Each foot of the toy robot has a green block set into its outer side. The feet are mirror images of each other, and I want one block for both: 100,000 a year.

Datum: x from the block's middle line, y from the floor, z outward from the leg's middle plane. The foot has a pocket with a flat floor at z 20. It is 41 mm wide at its lower edge, y 9.1, and 30.6 mm wide at its upper edge, y 32.4, with corners of 5 and 7 mm; the walls open by 1°. A 6.1 mm screw hole in the floor, 10 mm to one side at y 17, has to disappear. Holes at x ±8, y 25.5 run right through the floor and a tube behind it, 4.5 mm in all. They are 3.1 mm wide under a 0.3 mm chamfer at the mouth, and 3.0 mm at the inner end.

A heel cap next to it ends at z 37.5, and the two should look level. The block gets knocked against furniture, and pulled with 40 N.

One block for mirrored feet means a shape that is its own mirror image. So the outline is a symmetrical trapezium, 0.4 mm inside the pocket all round, and two of the three pegs sit at equal distances from the middle, the third on it.

The face lies at z 37.5, level with the heel cap, which makes the block 17.5 mm high. It is moulded in ABS as a hollow cap with 1.3 mm walls. The sides rise almost straight for 7.9 mm, then lean in by another 3.7 mm to a face with 2 mm rounded edges, so furniture glances off.

A side knock presses the rim on the pocket's floor, and the pocket's walls catch it if it shifts. The pegs only have to resist the pull. Each is a pair of crossed ribs running up to the inside of the face, crushed by 0.1 mm at each end in its hole, and holds an estimated 50 N. The screw hole lies under the cap, out of sight.

The upper two pegs alone would sit too high for a pull low on the block, which tips it on its upper rim, 6.5 mm above them. At mid-height, 40 N would put 40 × 11.25 / 6.5 = 69 N on the pair, which holds 100 N. At the lower edge it would put 40 × 22.5 / 6.5 = 138 N on them, and the block would come off. So a third peg sits at x 0, y 17, 15 mm below that rim. Each peg's load grows with its distance from the rim: the third carries the most, 40 × 22.5 × 15 / (2 × 6.5² + 15²) = 44 N of its 50 N, and the upper two 19 N each.

The third peg needs a hole that the foot doesn't have, and without it the block won't seat. I ask the foot's designer for one at x 0, y 17 in both feet, with the same tube, depth, diameters and chamfer as the other two. It leaves 5 mm of floor beside the screw hole.

The model, in FreeCAD:

```python
"""Foot insert."""

import math
import FreeCAD as App
import Part
from FreeCAD import Vector

FLOW = math.inf  # a rounding that takes all of both its edges


def both(half):
    """An outline from its +x half."""
    return [*half, *((-x, y, r) for x, y, r in reversed(half) if x)]


def pair(x, y):
    return [(x, y), (-x, y)]


def average(values):
    values = list(values)
    return math.fsum(values) / len(values)


TRIM = 1.3
SLIGHT = 0.6
PEG_D = 3
PEG_LENGTH = 4.5
PEG_RIB = 1
CRUSH = 0.1
FOOT_INSERT = both([(20, 9.5, 5), (15, 32, 7)])
FOOT_INSERT_SEAT = 20
FOOT_PEGS = [*pair(8, 25.5), (0, 17)]  # the low one holds against a pull at the lower edge
TRIM_FACE = 37.5


def inward(outline):
    """The inward normals of the edges before and after each corner."""
    normals = [Vector(a[1] - b[1], b[0] - a[0], 0).normalize() for a, b in zip(outline, outline[1:] + outline[:1])]
    return list(zip(normals[-1:] + normals[:-1], normals))


def inset(outline, by):
    """The outline drawn in by one distance, or by a pair of them at each corner."""
    out = []
    for k, ((x, y, r), (m, n)) in enumerate(zip(outline, inward(outline))):
        a, b = by[k] if isinstance(by, list) else (by, by)
        sine, cosine = m.cross(n).z, m.dot(n)
        move = (m + n) * ((a + b) / 2 / (1 + cosine)) + (m - n) * ((a - b) / 2 / max(1 - cosine, 0.4))
        out.append((x + move.x, y + move.y, r and max(r - min(a, b) * sine / (1 + cosine), min(r, 0.3))))
    return out


def spans(points, radii, lengths):
    """Straights (two points) and curves (three) along a polygon; it is closed if it has as many lengths as points. The last rounding may run into a point of radius None."""
    count, cuts, out = len(points), [], []
    for k, length in enumerate(lengths):
        p, q, r, s = points[k], points[(k + 1) % count], radii[k], radii[(k + 1) % count]
        r, s = (FLOW, 0) if s is None else (r, s)
        a, b = min(r / length, 0.45), min(s / length, 0.45)
        a, b = (0.5, 0.5) if r == s == FLOW else (1 - b, b) if r == FLOW else (a, 1 - a) if s == FLOW else (a, b)
        cuts.append((p + (q - p) * a, q + (p - q) * b, FLOW not in (r, s)))
    for k, (start, end, straight) in enumerate(cuts):
        out += [[cuts[k - 1][1], points[k], start]] * bool(radii[k]) + [[start, end]] * straight
    return out


def ring(z, outline):
    points = [Vector(x, y, z) for x, y, _ in outline]
    return spans(points, [r for *_, r in outline], [(q - p).Length for p, q in zip(points, points[1:] + points[:1])])


def rim(curves):
    edges = []
    for points in curves:
        if len(points) > 2:
            curve = Part.BezierCurve()
            curve.setPoles(points)
        else:
            curve = Part.LineSegment(*points)
        edges.append(curve.toShape())
    return Part.Wire(edges)


def slopes(a, b):
    """How far each edge leans in from station a to station b, at each corner, in radians."""
    return [[math.atan2(n.dot(Vector(q[0] - p[0], q[1] - p[1], 0)), abs(b[0] - a[0])) for n in normals] for p, q, normals in zip(a[1], b[1], inward(a[1]))]


def hollowed(stations, wall):
    """The stations of the surface that lies one wall inside. It runs past the first station, which is the open side."""
    way, out = math.copysign(1, stations[-1][0] - stations[0][0]), []
    leans = [slopes(a, b) for a, b in zip(stations, stations[1:])]
    for k, (z, outline, r) in enumerate(stations):
        before, after = leans[max(k - 1, 0)], leans[min(k, len(leans) - 1)]
        mean = [[((a + b) / 2, (b - a) / 2) for a, b in zip(p, q)] for p, q in zip(before, after)]
        rise = -abs(wall) / 2 if k == 0 else -wall if k == len(leans) else -wall * average(math.sin(a) / math.cos(d) for p in mean for a, d in p)
        by = [tuple((wall / math.cos(d) + rise * math.sin(a)) / math.cos(a) for a, d in p) for p in mean]
        out.append((z + way * rise, inset(outline, by), r and max(r - wall * 0.6, min(r, 0.4))))
    return out


def patch(net):
    if len(net) == len(net[0]) == 2:
        (a, b), (d, c) = net
        if abs((b - a).cross(d - a).normalize().dot(c - a)) < 1e-8:
            return Part.Face(Part.makePolygon([a, b, c, d, a]))
    surface = Part.BezierSurface()
    surface.increase(len(net) - 1, len(net[0]) - 1)
    for i, row in enumerate(net, 1):
        for j, point in enumerate(row, 1):
            surface.setPole(i, j, point)
    return surface.toShape()


def body(stations, wall=0):
    """A solid lofted through stations, from its parting outward; with wall, the room inside."""
    stations = hollowed(stations, wall) if wall else stations
    z, outline, edge = stations[-1]
    levels = [(z, outline) for z, outline, _ in stations] + [(z, inset(outline, edge))] * bool(edge)
    rings = [ring(*level) for level in levels]
    steps = [average((q[0] - p[0]).Length for p, q in zip(a, b)) for a, b in zip(rings, rings[1:])]
    radii = [0, *(r for *_, r in stations[1:])] + [None] * bool(edge)
    faces = [Part.Face(rim(rings[0])), Part.Face(rim(rings[-1]))]
    for curves in zip(*rings):
        faces += [patch(net) for net in zip(*(spans(column, radii, steps) for column in zip(*curves)))]
    return Part.Solid(Part.Shell(faces))


def pillow(outline, z0, z1, bevel, edge=1.2, skirt=0.35):
    """Stations of a trim cap: a drafted skirt, then a bevel up to its face."""
    return [(z0, outline, 0), (z0 + (z1 - z0) * skirt, inset(outline, abs(z1 - z0) * skirt * 0.04), edge), (z1, inset(outline, bevel), edge)]


def slot(length, width, z):
    """A slot along x, centred on the z axis."""
    r = width / 2
    c = length / 2 - r
    return Part.Wire([
        Part.LineSegment(Vector(-c, -r, z), Vector(c, -r, z)).toShape(),
        Part.Arc(Vector(c, -r, z), Vector(c + r, 0, z), Vector(c, r, z)).toShape(),
        Part.LineSegment(Vector(c, r, z), Vector(-c, r, z)).toShape(),
        Part.Arc(Vector(-c, r, z), Vector(-c - r, 0, z), Vector(-c, -r, z)).toShape(),
    ])


def peg(height):
    """Two crossed ribs with a lead-in of 25 degrees. They rise by height above the seat, to the inside of a hollow cap."""
    length, width = PEG_D + 2 * CRUSH, PEG_RIB
    grow = 2 * (PEG_LENGTH + height) * math.tan(math.radians(SLIGHT))
    rib = Part.makeLoft([slot(length, width, -PEG_LENGTH), slot(length + grow, width + grow, height)], True, True)
    cross = rib.fuse(rib.rotated(Vector(0, 0, 0), Vector(0, 0, 1), 90)).removeSplitter()
    tip, rise = (PEG_D - 0.8) / 2, PEG_LENGTH + height + 0.1
    lead_in = Part.makeCone(tip, tip + rise * math.tan(math.radians(25)), rise, Vector(0, 0, -PEG_LENGTH))
    lead_in.rotate(Vector(0, 0, 0), Vector(0, 0, 1), 45)  # the seam lies between the ribs
    return cross.common(lead_in)


def cap(stations, spots):
    """A hollow piece of trim, with its pegs."""
    seat, top = stations[0][0], stations[-1][0]
    ribs = peg(top - TRIM / 2 - seat)  # they end within the wall of the face
    pegs = [ribs.translated(Vector(x, y, seat)) for x, y in spots]
    return body(stations).cut(body(stations, TRIM)).fuse(pegs)


FOOT_SHELL = pillow(FOOT_INSERT, FOOT_INSERT_SEAT, TRIM_FACE, 4, 2, 0.45)

result = cap(FOOT_SHELL, FOOT_PEGS)
Part.show(result)
```
